This part carries a motor starter's 220 V coil and its two terminals, and holds the magnet core down. Datum: centre of the core's yoke top, z up.

- Core: middle pole 16 (x) x 14 mm, up to z 13.1; outer poles from y ±20.5.
- Armature: an equal pole descends to z 13.3 and needs 1 mm a side.
- Winding: 3,300 turns of 0.19 mm wire, below z 21.8. Case walls: x ±23; y ±17.8, but open to the outer poles within x ±11.
- Case halves grip four corners between z 21.8 and 27.3, at x ±14 to ±20, y ±18.1 to ±19.5.
- Return springs: 6 mm bore, 5.3 N each, at x ±15, z 23.8.
- Terminals: 8 x 1.5 mm strips, M3.5 screws at (19, -28.8, 29.6) and half a turn round, leaning 20° outward. Two 2.5 mm² wires each. Room: x 13.5 to 26.5, y to 42.5, z to 34.5.

Air reaches 40 °C. We need 100,000 a year.

One piece has to insulate the coil, carry its terminals and press the core down. PA6-GF30 V0 is stiff and flame-retardant. Injection moulding forms flanges and terminal arms together, with slides for the winding room.

- **Winding room:** 20.3 mm high with 8 mm for wire, 162 mm². The copper takes 3,300 x 0.0284 = 94 mm², or 58%, which leaves space for enamel and uneven layers. A groove under the top flange keeps the starting wire clear of the layers.
- **Bore:** 0.2 mm a side round the core. From z 11.3 up it widens to 1 mm a side, so the armature does not rub.
- **Insulation:** the lower flange has a bib out to y ±20. The surface path from wire to yoke is about 2.7 + 1.5 = 4.2 mm. But the outer pole stands only 0.5 mm off the bib's edge, so the shortest way from wire to core is about 2.7 + 0.5 = 3.2 mm.
- **Corners:** 5.5 mm high, to fill the gap between the case halves.
- **Springs:** tapered pegs, 5.8 mm at the foot, centre them.
- **Terminals:** each lies on a 20° seat, its nose under a 2 mm mullion. A wire enters through 3 mm on either side.

The model, in CadQuery:

```python
"""Bobbin. z = 0 lies 16.7 mm below the brief's datum, the top of the core's yoke."""

import cadquery as cq
from math import cos, radians, tan

DRAFT = 0.5
WALL = 2
PLAY = 0.2
EDGE_R = 0.6
SLOPE = tan(radians(DRAFT))
BOTH = (1, -1)
SIDE = 26.5
BODY = 19.5
SEAM, NOSE_SEAM = 38.5, 44
LUG_Z = (34.5, 51)
STACK = 16
YOKE = 8
MID_LEG = 7
POLE_Z = 30
CUSHION = (12, 3.5, 3)
CUSHION_Z = 6.2
SQUEEZE = 0.5
CORE_Z = CUSHION_Z + CUSHION[2] - SQUEEZE
FLANGE_X = 20
FLANGE_Y = 17.6
FLANGE_T = 1.5
TUBE = (20.6, 18.6)
TUBE_R = 1.2
FOOT_FLANGE_X, BIB_X, BIB_Y, ARMATURE_PLAY = 19, 10.5, 20, 1
COIL_Z, FLANGE_Z = CORE_Z + YOKE + FLANGE_T, SEAM + WALL
ARM_X, ARM_WALL, HOLDER_Y, HOLDER_Z, BROW_Y = (13.8, 24.3), 1.2, (33.5, 36), 48.5, 38.5
COIL_SCREW, COIL_TILT = (19, 28.8, 46.3), 20
COIL_STRIP = 8
COIL_NOSE = (2.2, -6.8)
ENTRY_Z, ENTRY_RECESS, MULLION, BACKSTOP_Y = (41.6, 47.5), 0.6, 2, (22.8, 24.3)
LEAD_X = 15
LEAD_Y = 7
LEAD_SLOT = (2.4, 5.5, 12)
CHANNEL = 5.4
LEAD_GROOVE = (1.6, 1)
STRIP_T = 1.5
RETURN_X = 15
RETURN_PEG, RETURN_PEG_H, PEG_TAPER = 5.8, 2.5, 15


def about(u, width):
    return (u - width / 2, u + width / 2)


def pad(u, v, start, end, on="XY", draft=DRAFT):
    """Sketches a rectangle over the spans u and v at start and extrudes to end, narrowing by the draft."""
    return (
        cq.Workplane(on)
        .workplane(offset=start)
        .center((u[0] + u[1]) / 2, (v[0] + v[1]) / 2)
        .rect(u[1] - u[0], v[1] - v[0])
        .extrude(end - start, taper=draft)
    )


def pocket(u, v, floor, top):
    """A rectangle over the spans u and v at the floor, widening by the draft up to the top."""
    grow = (top - floor) * SLOPE
    return pad((u[0] - grow, u[1] + grow), (v[0] - grow, v[1] + grow), top, floor)


def prism(points, start, end, on="YZ"):
    """Extrudes a list of corners from start to end, without draft."""
    return cq.Workplane(on).workplane(offset=start).polyline(points).close().extrude(end - start)


def seat_z(y):
    """Height of a coil terminal's underside at y from the middle."""
    return COIL_SCREW[2] - STRIP_T / cos(radians(COIL_TILT)) - (y - COIL_SCREW[1]) * tan(radians(COIL_TILT))


x, (inner, face), root = COIL_SCREW[0], HOLDER_Y, BODY + 0.5
rise = STRIP_T / cos(radians(COIL_TILT))

# terminal holder at the front, rim and blind stub at the back
brow = (
    pad((-BROW_Y, 0.5 - face), (HOLDER_Z, LUG_Z[1]), ARM_X[0] + 0.1, SIDE - 0.1, "YZ", draft=0)
    .edges("|X and <Y")
    .fillet(EDGE_R)
)
arm = (
    pad((ARM_X[0], FLANGE_X), (FLANGE_Y, root), SEAM, FLANGE_Z, draft=0)
    .union(pad((ARM_X[0], FLANGE_X), (-root, -FLANGE_Y), SEAM, FLANGE_Z, draft=0))
    .union(pad(ARM_X, (-face, -FLANGE_Y), SEAM, NOSE_SEAM))
    .union(pad(ARM_X, (-face, -BACKSTOP_Y[0]), SEAM, HOLDER_Z))
    .union(pad((x, SIDE), (-face, -inner), SEAM, HOLDER_Z))
    .union(pad((ARM_X[1] - 1, SIDE), (-face, -inner), SEAM, LUG_Z[1]))
    .union(brow)
    .union(pad((ARM_X[0], SIDE), (SEAM, FLANGE_Z), face - 0.5, face + 1, "XZ", draft=0))
    .union(pad((ARM_X[0], ARM_X[0] + ARM_WALL), (SEAM, HOLDER_Z + 1), face - 0.5, BROW_Y, "XZ", draft=0))
    .cut(pocket(about(x, COIL_STRIP), (-inner, -BACKSTOP_Y[1]), seat_z(inner), HOLDER_Z))
)
seat = [(-inner, seat_z(inner)), (-BACKSTOP_Y[0] - 1, seat_z(BACKSTOP_Y[0] + 1)), (-BACKSTOP_Y[0] - 1, FLANGE_Z), (-inner, FLANGE_Z)]
arm = arm.union(prism(seat, ARM_X[0] + 0.5, ARM_X[1] - 0.5))
# channel for the lead and the screw's end
arm = arm.cut(pocket(about(x, CHANNEL), (1 - inner, 1 - FLANGE_Y), SEAM + ARM_WALL, HOLDER_Z))
# window: a wire goes in on either side of the mullion, which holds the terminal's nose down
arm = arm.cut(pad(about(x, COIL_STRIP), ENTRY_Z, face, face - ENTRY_RECESS, "XZ", draft=0))
arm = arm.cut(
    pad(about(x, 2 * (COIL_NOSE[0] + PLAY)), (ENTRY_Z[0], seat_z(inner) + rise), face, inner - WALL, "XZ", draft=0)
)
entry = [(-face, seat_z(face) + rise), (-inner, seat_z(inner) + rise), (-inner, ENTRY_Z[1]), (-face, ENTRY_Z[1])]
for s in BOTH:
    arm = arm.cut(prism(entry, x + s * MULLION / 2, x + s * COIL_STRIP / 2))
arm = arm.union(pad((FLANGE_X - ARM_WALL, FLANGE_X), (-LEAD_Y, BODY), FLANGE_Z, NOSE_SEAM))
arm = arm.union(pad((ARM_X[0], FLANGE_X), (root - WALL, root), FLANGE_Z, NOSE_SEAM))

# tube, narrowing by the draft from the middle to either side
end, middle = TUBE[0] / 2, TUBE[1] / 2
tip = middle - end * SLOPE
tube = [(0, middle), (-end, tip), (-end, -tip), (0, -middle), (end, -tip), (end, tip)]
bobbin = prism(tube, COIL_Z - 1, SEAM + 1, "XY").edges("|Z and (<X or >X)").fillet(TUBE_R)

# flanges; the bib of the lower one lengthens the creepage from the winding to the yoke
for reach, half, s in ((FLANGE_X, FLANGE_Y, 1), (FOOT_FLANGE_X, FLANGE_Y, -1), (BIB_X, BIB_Y, -1)):
    flat, ridge = (FLANGE_Z, SEAM) if s > 0 else (COIL_Z - FLANGE_T, COIL_Z)
    rim = ridge + s * reach * SLOPE
    flange = [(0, ridge), (reach, rim), (reach, flat), (-reach, flat), (-reach, rim)]
    bobbin = bobbin.union(prism(flange, -half, half, "XZ"))

bobbin = bobbin.union(arm).union(arm.rotate((0, 0, 0), (0, 0, 1), 180))
bobbin = bobbin.cut(pocket(about(0, STACK + 0.4), (-MID_LEG - 0.2, MID_LEG + 0.2), COIL_Z - FLANGE_T, FLANGE_Z))
bobbin = bobbin.cut(
    pocket(
        about(0, STACK + 2 * ARMATURE_PLAY),
        (-MID_LEG - ARMATURE_PLAY, MID_LEG + ARMATURE_PLAY),
        POLE_Z - WALL,
        FLANGE_Z,
    )
)

pegs = (
    cq.Workplane("XY", origin=(0, 0, FLANGE_Z))
    .pushPoints([(s * RETURN_X, 0) for s in BOTH])
    .circle(RETURN_PEG / 2)
    .extrude(RETURN_PEG_H, taper=PEG_TAPER)
)
bobbin = bobbin.union(pegs)

# the lead comes up here
slot = cq.Sketch().rect(LEAD_SLOT[0], LEAD_SLOT[2] - LEAD_SLOT[1]).vertices().fillet(1).reset()
slots = (
    cq.Workplane("XY", origin=(0, 0, FLANGE_Z))
    .pushPoints([(s * LEAD_X, -s * (LEAD_SLOT[1] + LEAD_SLOT[2]) / 2) for s in BOTH])
    .placeSketch(slot)
    .extrude(SEAM - FLANGE_Z, taper=DRAFT)
)
bobbin = bobbin.cut(slots)

# takes the start of the winding to the tube, clear of the layers
groove = pad(
    (-LEAD_Y - PLAY, LEAD_GROOVE[0] - LEAD_Y - PLAY),
    (SEAM - 1, SEAM + LEAD_GROOVE[1]),
    FLANGE_X,
    TUBE[0] / 2,
    "YZ",
    draft=0,
)
bobbin = bobbin.cut(groove)

result = bobbin
```
